A curved I-section rail carries a powered arm support. This piece fastens one end of it to a flat end plate.

Datum: the rail's centre of curvature, in the plate's face, at the rail's mid-height. The web's inner face has a radius of 216.5 mm, and the flanges leave 18 mm of height between them. The web has two Ø5.5 holes, 4.5° and 10° from the plate, for M5 × 12 screws from outside through 3 mm. The plate has two Ø5.5 holes 199 and 211 mm from the centre, for M5 × 14 through 6 mm.

With a wearer leaning on the machine, the rail's end passes on about 32 N m, tipping the piece up or down against the plate. Indoor use. Eight are wanted each year.

The piece must sit between the flanges and lie against a curved web, so I mill it from a 6061-T6 block. It is 17.5 mm high, which leaves 0.25 mm at each flange, with its outer side cut to the web's 216.5 mm radius.

The tipping moment pulls on the two plate screws about the block's edge, 8.75 mm away: 32,000 / 8.75 / 2 = 1.8 kN each. They engage 8 mm of M5 thread. The web screws are about 21 mm apart along the rail, and a length of 44 mm leaves metal beyond the second one. Their threads are 10.5 mm deep.

The two sets of holes run toward each other, so I checked their depths: the plate's holes end about 2 mm short of the first web hole. The block reaches in to 193 mm from the centre, which leaves 6 mm from the inner plate screw's centre to its edge.

CAD program (CadQuery, mm):

```python
"""Rail lug. Joins an end of the rail to its end plate; it lies against the web, between the flanges."""

import cadquery as cq

ARC_R = 224
ARC_W = 38
END_Y = ARC_R - ARC_W / 2
RAIL_W, RAIL_T = 12, 3
RAIL_R = ARC_R - RAIL_W / 2
WEB_R = RAIL_R - RAIL_T / 2
LUG_L, LUG_H, LUG_FOOT, LUG_PITCH, LUG_SCREW_ANGLES = 44, 17.5, 12, 12, (4.5, 10)  # two M5 to the web and two to the end plate
PITCH = {2.5: 0.45, 3: 0.5, 4: 0.7, 5: 0.8}
DRILL_POINT = 0.3  # height of a 118 degree point, in diameters
TAP_DEPTH = {"case": 8, "end": 8, "foot": 10.5, "lug": 9, "web": 10.5, "post": 10.5, "lever foot": 8.5, "lever top": 6.5}


def tap_drill(d):
    return round(d - PITCH[d], 2)


def drill_depth(d, depth):
    """Full-diameter depth of the pilot hole under a blind thread."""
    return depth + 2 * PITCH[d]


def blind_hole(d, depth):
    """A drilled hole with its point, down from z = 0."""
    return (
        cq.Workplane("XZ")
        .polyline([(0, 0), (d / 2, 0), (d / 2, -depth), (0, -depth - DRILL_POINT * d)])
        .close()
        .revolve(360, (0, 0, 0), (0, 1, 0))
    )


def blind_thread(d, depth):
    thread = cq.Workplane("XY").circle(d / 2).extrude(-depth)
    return blind_hole(tap_drill(d), drill_depth(d, depth)).union(thread)


LUG_HOLES = [END_Y + k * LUG_PITCH / 2 for k in (1, -1)]

lug = (
    cq.Workplane("XY", origin=(0, END_Y - LUG_FOOT, 0))
    .box(LUG_L, ARC_W, LUG_H, centered=(False, False, True))
    .intersect(cq.Workplane("XY").circle(WEB_R).extrude(LUG_H, both=True))
    .edges("|Z")
    .fillet(1)
)

for angle in LUG_SCREW_ANGLES:
    lug = lug.cut(
        blind_thread(5, TAP_DEPTH["web"])
        .rotate((0, 0, 0), (0, 1, 0), 90)
        .translate((WEB_R, 0, 0))
        .rotate((0, 0, 0), (0, 0, 1), 90 - angle)
    )

for y in LUG_HOLES:
    lug = lug.cut(
        blind_thread(5, TAP_DEPTH["lug"])
        .rotate((0, 0, 0), (0, 1, 0), -90)
        .translate((0, y, 0))
    )

result = lug
```
